- This plate closes the rear of a belt-driven table axis and holds its motor bracket. One per machine, 300 a year.
- Datum: centre line and rail seat; heights are above the seat.
- Front side: the guide body, 96 wide from -5 up, has M3 threads 44.3 each side at 4. A cover, 104 wide with its top at 25, has M2.5 threads 49 each side at 22.
- Rear side: the motor bracket has M4 threads 25 each side at 14.
- The belt passes through, from 3 to 18 high, its two strands 20.7 apart over their outer faces.
- Two rubber buffers with M3 studs, 6 long, sit on the front side, 17.5 each side at 17.5. The carriage stops against them.
- Load: up to 125 N of drive pull in the belt, towards the body. Away from it, the push on the buffers if the loaded table, 14 kg, runs into them at up to 0.5 m/s.

The belt's pull presses the plate against the ends of the guide body and the cover, so the end screws need not carry it. They do carry the push on the buffers: 1.75 J, taken up within 5 mm, peaks at about 700 N. Three quarters of that falls on the two M2.5 screws, 260 N each, and in class 8.8 each bears about 2000 N. It is milled from 6061-T6 plate in two set-ups; every hole runs straight through from one face or the other.

At 8 thick the plate takes the bracket's M4 heads whole. Their 4.5 deep counterbores hide the 4 mm heads and leave 3.5 of metal under them.

The belt's window is 26 x 19. It clears the strands by 2.65 at each side and the belt's edges by 2. The buffers' threads go right through, with 3 mm left between them and the window. The outline follows the body below and the cover above. Where it widens from one to the other, it stands up to 1.2 past the body's sides.

CAD program (CadQuery, mm):

```python
"""Y rear plate."""

import cadquery as cq


def pm(half, middle=0):
    return (middle - half, middle + half)


def grid(firsts, seconds):
    return [(a, b) for a in firsts for b in seconds]


CLEAR = {2.5: 2.9, 3: 3.4, 4: 4.5, 5: 5.5, 6: 6.6}
COUNTERBORE = {2.5: 5.1, 3: 6.1, 4: 7.8, 5: 9.5, 6: 10.5}
BELT_Z = (3, 18)
BELT_MID = sum(BELT_Z) / 2
CHANNEL_Y = 13
BUFFERS = grid(pm(17.5), [17.5])
BRACKET_SCREWS = grid(pm(25), [14])
BRACKET_GRIP = 3.5
Y_BODY_W = 96
Y_FLOOR = 5
Y_COVER_W = 104
Y_TOP = 25
Y_REAR_T = 8
Y_BODY_PORTS, Y_COVER_PORTS = grid(pm(44.3), [4]), grid(pm(49), [22])


def mirrored(half):
    """The corners of a symmetric outline from those of its right half."""
    return [*half, *((-y, z) for y, z in reversed(half))]


half = [(Y_BODY_W / 2, -Y_FLOOR), (Y_BODY_W / 2, 8), (Y_COVER_W / 2, 13), (Y_COVER_W / 2, Y_TOP)]
plate = (
    cq.Workplane("YZ")
    .polyline(mirrored(half))
    .close()
    .extrude(Y_REAR_T)
    .edges("|X and >Z")
    .fillet(2)
    .edges("|X")
    .filter(lambda e: abs(e.Center().z - 8) < 0.01)
    .fillet(6)
)

# The belt's window
window = (
    cq.Workplane("YZ")
    .center(0, BELT_MID)
    .rect(2 * CHANNEL_Y, 19)
    .extrude(Y_REAR_T)
    .edges("|X")
    .fillet(3.5)
)
plate = plate.cut(window)

# The ports, the motor bracket's screws and the buffers
plate = (
    plate.faces(">X")
    .workplane(origin=(0, 0, 0))
    .tag("outside")
    .pushPoints(Y_BODY_PORTS)
    .hole(CLEAR[3])
    .workplaneFromTagged("outside")
    .pushPoints(Y_COVER_PORTS)
    .hole(CLEAR[2.5])
    .workplaneFromTagged("outside")
    .pushPoints(BRACKET_SCREWS)
    .cboreHole(CLEAR[4], COUNTERBORE[4], Y_REAR_T - BRACKET_GRIP)
    .workplaneFromTagged("outside")
    .pushPoints(BUFFERS)
    .hole(3)
)

result = plate
```
